- Job: closes a rising cage clamp for wires up to 16 mm² in a motor drive. The screw turns on the spot, its end standing on a copper bar, and lifts the cage.
- Heights count from the bar's top face, on the screw's axis.
- Cage: M4 x 0.7 thread, from 0.2 to 3.6 mm when open; it rises by 6.5 mm.
- Plastic housing: a bore of 6.6 mm from 10.6 to 13.3 mm, then a hole of 5.6 mm for the screwdriver. The screw must not fall out through it. The housing is put on last, over the screw.
- Tightened to 1.4 N m with a flat screwdriver, under a push of 50 N.
- Indoor cabinet air; steel cage, copper bar.
- 400,000 a year.

At 1.4 N m an M4 screw pushes with 1.4 / (0.2 × 0.004) = 1,750 N, and with about 2,900 N if it is greased. Over a stress area of 8.8 mm² that is 200 to 330 MPa before torsion, so I take 23MnB4, hardened and tempered. Heading and thread rolling suit 400,000 a year, and zinc protects it.

The length follows the cage. Fully risen, its thread ends at 10.1 mm. The shank is 10.8 mm, so the head never jams on the cage.

The head is 6.4 mm wide: it turns in the 6.6 mm bore, yet cannot pass the 5.6 mm hole. It is 2.4 mm high. The slot, 1 mm wide and 1.2 mm deep, leaves the lower half of the head whole.

The end is flat, with a 0.35 mm chamfer. Its 3.3 mm face puts about 205 MPa on the copper. A greased screw will leave a slight dent, which I accept.

The model, in CadQuery:

```python
"""Power screw."""

import cadquery as cq

POWER_CLAMP = dict(thread=4, pitch=0.7, head=(6.4, 2.4), slot=(1, 1.2), shank=10.8)

clamp = POWER_CLAMP

radius, (head, height), (slot, depth) = clamp["thread"] / 2, clamp["head"], clamp["slot"]
neck, point = clamp["shank"], clamp["pitch"] / 2
top = neck + height
rounding = 0.2

screw = (
    cq.Workplane("XZ")
    .moveTo(0, 0)
    .lineTo(radius - point, 0)
    .lineTo(radius, point)
    .lineTo(radius, neck)
    .lineTo(head / 2 - rounding, neck)
    .tangentArcPoint((head / 2, neck + rounding), relative=False)
    .lineTo(head / 2, top - rounding)
    .tangentArcPoint((head / 2 - rounding, top), relative=False)
    .lineTo(0, top)
    .close()
    .revolve(360, (0, 0, 0), (0, 1, 0))
)

driver_slot = cq.Workplane("XY").workplane(offset=top - depth).rect(head + 1, slot).extrude(depth)

result = screw.cut(driver_slot)
```
